A cable chain follows a carriage along a boom, and over the last stretch its lower run needs a bed that keeps it from wandering. The boom's flat top has two M5 threads, 440 mm apart, on the chain's centreline. From midway between them, a neighbouring tray ends 265 mm inwards and the boom itself ends 360 mm outwards. The chain is 28 mm wide, and its links lie between 8 and 36 mm above the bed. Sensor flags stand 36 mm to one side of the centreline. A bracket moves with the carriage: its web crosses over the chain 70 mm above the boom, and its foot, which holds the sensor, passes 33 mm from the centreline on the flags' side, 25 mm above the boom. The chain and its lines weigh about 2 kg. Production is 40 a year.

Side guidance matters more than strength here. A U of 1.5 mm DC01 sheet, laser-cut and bent, carries 2 kg easily, since the boom lies under three quarters of its width and under the whole chain.

It is 60 mm wide outside, so it clears the sensor flags by 6 mm and the bracket's passing foot by 3 mm, and leaves the chain about 14 mm on each side. The walls are 46 mm high and end 8.5 mm above the chain, which can't climb out, yet stay 24 mm below the bracket's web. The length is 530 mm: it meets the neighbouring tray at one end and stops 95 mm short of the boom's tip at the other. Two 5.5 mm holes take the screws. Cut edges are broken by 0.3 mm, as hands and cables meet them.

The model, in CadQuery:

```python
"""Outer tray."""

import cadquery as cq

CLEAR = {3: 3.4, 4: 4.5, 5: 5.5, 6: 6.6, 8: 9, 10: 11, 12: 13.5, 24: 25}  # clearance holes
BEND_RADIUS = {1.5: 2, 2: 2.5, 3: 4, 4: 5}  # inside, by thickness
EDGE_BREAK = 0.3  # on cut edges that a hand meets, where the piece is too large to tumble
TRAY_WIDTH = 60
TRAY_LENGTH = 530
TRAY_HEIGHTS = (36, 46)
TRAY_HOLES = 440
TRAY_SHEET = 1.5

height = TRAY_HEIGHTS[1]
radius = BEND_RADIUS[TRAY_SHEET]

inside = (
    cq.Workplane("XY", origin=(0, 0, TRAY_SHEET))
    .box(TRAY_WIDTH - 2 * TRAY_SHEET, TRAY_LENGTH, height, centered=(True, True, False))
    .edges("|Y and <Z")
    .fillet(radius)
)
holes = (
    cq.Workplane("XY")
    .pushPoints([(0, -TRAY_HOLES / 2), (0, TRAY_HOLES / 2)])
    .circle(CLEAR[5] / 2)
    .extrude(TRAY_SHEET)
)
piece = (
    cq.Workplane("XY")
    .box(TRAY_WIDTH, TRAY_LENGTH, height, centered=(True, True, False))
    .edges("|Y and <Z")
    .fillet(radius + TRAY_SHEET)
    .cut(inside)
    .cut(holes)
)

# Chamfers the cut edges on both faces of the sheet, but not its round holes.
result = (
    piece.faces("<Y or >Y or >Z")
    .edges()
    .filter(lambda edge: abs(edge.Length() - TRAY_SHEET) > 0.001)
    .chamfer(EDGE_BREAK)
)
```
